Four of these in each patrol robot, 240 a year, pass a gearmotor's torque to a wheel's axle gear, with up to 10 N m at 150 rpm, in both directions and in grease. From the gearmotor's face, its 14 mm shaft runs from a shoulder at 5 mm to its end at 30 and has a key 5 mm wide that stands 2 mm proud; the axle gear has 44 teeth of module 1.5 at 20°, lies 49.5 mm away on a parallel axis, and its teeth span 15 to 29 mm from that face. The case leaves a 39 mm bore round the shaft, closed by a wall at 36 mm.

The centre distance fixes the count: 2 × 49.5/1.5 − 44 = 22 teeth, 36 mm over the tips, which leaves 1.5 mm in the case. The teeth are 16 mm wide and overlap the mating gear by 1 mm at each end, so small errors along the shaft cost no contact.

At 10 N m the teeth carry 10,000/16.5 = 606 N. With a form factor of 0.33 that is 606/(14 × 1.5 × 0.33) = 87 MPa, which C45 bears without hardening.

A 26 mm hub, 9 mm long, rests on the shaft's shoulder. It is smaller than the tooth root, so the hob runs out over it. An M4 set screw in the hub, opposite the keyway, holds the pinion along the shaft. The blank is turned, the keyway broached, and the teeth hobbed true to the bore.

The model, in CadQuery:

```python
"""Pinion. z = 0 is the hub's end on the shaft's shoulder, 5 mm from the gearmotor's face; z runs away from the motor."""

import math
import cadquery as cq

LEAD_IN = 0.5
MODULE = 1.5
PINION_TEETH = 22
BACKLASH = 0.08
GEAR_KEY = (5, 5, 14, 3)
MOTOR_SHAFT = 14
PINION_HUB = 9
PINION_HUB_D = 26
PINION_W = 16


def polar(r, angle):
    return r * math.cos(math.radians(angle)), r * math.sin(math.radians(angle))


def involute(module, teeth, backlash):
    """A gear's outline: 20 degree teeth, the first one on +X."""
    pitch, angle = module * teeth / 2, math.radians(20)
    base, root, tip = pitch * math.cos(angle), pitch - 1.25 * module, pitch + module

    def unwound(r):
        return math.tan(math.acos(base / r)) - math.acos(base / r)

    def half(r):
        return math.degrees((math.pi * module / 2 - backlash) / (2 * pitch) + unwound(pitch) - unwound(r))

    middle = (base + tip) / 2
    gear = cq.Workplane("XY").moveTo(*polar(root, -half(base)))
    for k in range(teeth):
        mid = 360 * k / teeth
        gear = (
            gear.lineTo(*polar(base, mid - half(base)))
            .threePointArc(polar(middle, mid - half(middle)), polar(tip, mid - half(tip)))
            .threePointArc(polar(tip, mid), polar(tip, mid + half(tip)))
            .threePointArc(polar(middle, mid + half(middle)), polar(base, mid + half(base)))
            .lineTo(*polar(root, mid + half(base)))
            .threePointArc(polar(root, mid + 180 / teeth), polar(root, mid + 360 / teeth - half(base)))
        )
    return gear.close()


def keyway_top(key, shaft_d):
    return shaft_d / 2 + key[1] - key[3] + 0.3


length = PINION_HUB + PINION_W
hub_r = PINION_HUB_D / 2
tip_r = MODULE * (PINION_TEETH + 2) / 2
bore_r = MOTOR_SHAFT / 2

blank = (
    cq.Workplane("XZ")
    .polyline([
        (hub_r - LEAD_IN, 0),
        (hub_r, LEAD_IN),
        (hub_r, PINION_HUB),
        (tip_r - LEAD_IN, PINION_HUB),
        (tip_r, PINION_HUB + LEAD_IN),
        (tip_r, length - LEAD_IN),
        (tip_r - LEAD_IN, length),
        (bore_r + LEAD_IN, length),
        (bore_r, length - LEAD_IN),
        (bore_r, LEAD_IN),
        (bore_r + LEAD_IN, 0),
    ])
    .close()
    .revolve(360, (0, 0, 0), (0, 1, 0))
)
teeth = involute(MODULE, PINION_TEETH, BACKLASH).extrude(length)
keyway = cq.Workplane("XY").box(
    keyway_top(GEAR_KEY, MOTOR_SHAFT), GEAR_KEY[0], length, centered=(False, True, False)
)
set_screw = cq.Workplane("YZ", origin=(-hub_r, 0, PINION_HUB / 2)).circle(4 / 2).extrude(hub_r)

result = blank.intersect(teeth).cut(keyway).cut(set_screw)
```
